- Carries one length of toothed rack on a gantry's welded beam or lifting bar.
- Datum: the seat's end and the rack's back edge.
- The rack is 40 mm wide and rests on one side. It covers a pitch length of 1,994.9 mm, and its tooth roots lie 38.75 mm from its back.
- Eight M12 screws come through the rack, 17.5 mm from its back and 250 mm apart, the first at 122.5 mm. They reach 13 mm beyond the rack's side.
- The rack's lower back edge has a 6 mm chamfer.
- Its supporting face must be true after welding. On the beam the seat lies flat, with blocks right against its back edge. On a lifting bar it stands on that edge, beside the bar's steel channel, and a fillet weld joins it to the channel.
- The rack must stand 15 mm off the beam, and chips must fall out of the teeth.
- Load along the rack: 11.4 kN at peak.
- 150 a year.

Welding will distort the seat, so its face is cut afterwards. It starts as S235 flat bar, 16 mm thick, sawn to 1,994.9 mm; facing takes off 1 mm and leaves the 15 mm asked for.

The cutter can't reach the back edge, because blocks or the channel stand there. A land 4 mm wide is therefore left 1 mm proud. On a lifting bar it carries the fillet weld, with legs of up to 4 mm, and the rack's 6 mm chamfer clears both.

The seat is 35 mm wide. It ends 3.75 mm short of the tooth roots, so chips drop past it. The screws then lie in its middle.

Eight M12 threads go through the full 15 mm, and the screws use 13 of them. At 35 kN each and a friction of 0.12, they hold 34 kN, three times the peak load, so the rack needs no pins. The threads are cut after facing, so that they stand square to the finished face. On the beam the seat then lies on a wall 8 mm thick, so there the core holes run on 6 mm into that wall, drill point included, and a bottoming tap cuts full thread past the screws' 13 mm.

The model, in CadQuery:

```python
"""Rack seat. x runs from the seat's end. z = 0 is the rack's pitch line, 45 mm above its back edge, and y = 0 is the rack's middle, so the finished face lies at y = 20."""

import math
import cadquery as cq

MODULE = 5
PITCH = math.pi * MODULE
RACK_W = 40
RACK_H = 50
RACK_TEETH = 127
RACK_BACK = RACK_H - MODULE
RACK_SEAT = (15, 35)
RACK_SCREW_PITCH = 250
SEAT_STOCK, SEAT_LAND = 1, 4  # a land along the seat's back stays unfaced: it keeps the cutter off blocks and channel, and carries a lift seat's fillet weld

RACK_SCREW_Z = RACK_SEAT[1] / 2 - RACK_BACK


def rack_screws(teeth):
    """Where the screws lie along a rack."""
    count = round(teeth * PITCH / RACK_SCREW_PITCH + 0.3)
    return [teeth * PITCH / 2 + (k - (count - 1) / 2) * RACK_SCREW_PITCH for k in range(count)]


teeth = RACK_TEETH

land = cq.Workplane("XY", origin=(0, RACK_W / 2 - SEAT_STOCK, -RACK_BACK)).box(
    teeth * PITCH, SEAT_STOCK, SEAT_LAND, centered=False
)

result = (
    cq.Workplane("XY", origin=(0, RACK_W / 2, -RACK_BACK))
    .box(teeth * PITCH, *RACK_SEAT, centered=False)
    .union(land)
    .copyWorkplane(cq.Workplane("XZ", origin=(0, RACK_W / 2, 0)))
    .pushPoints([(x, RACK_SCREW_Z) for x in rack_screws(teeth)])
    .hole(12, RACK_SEAT[0])
)
```
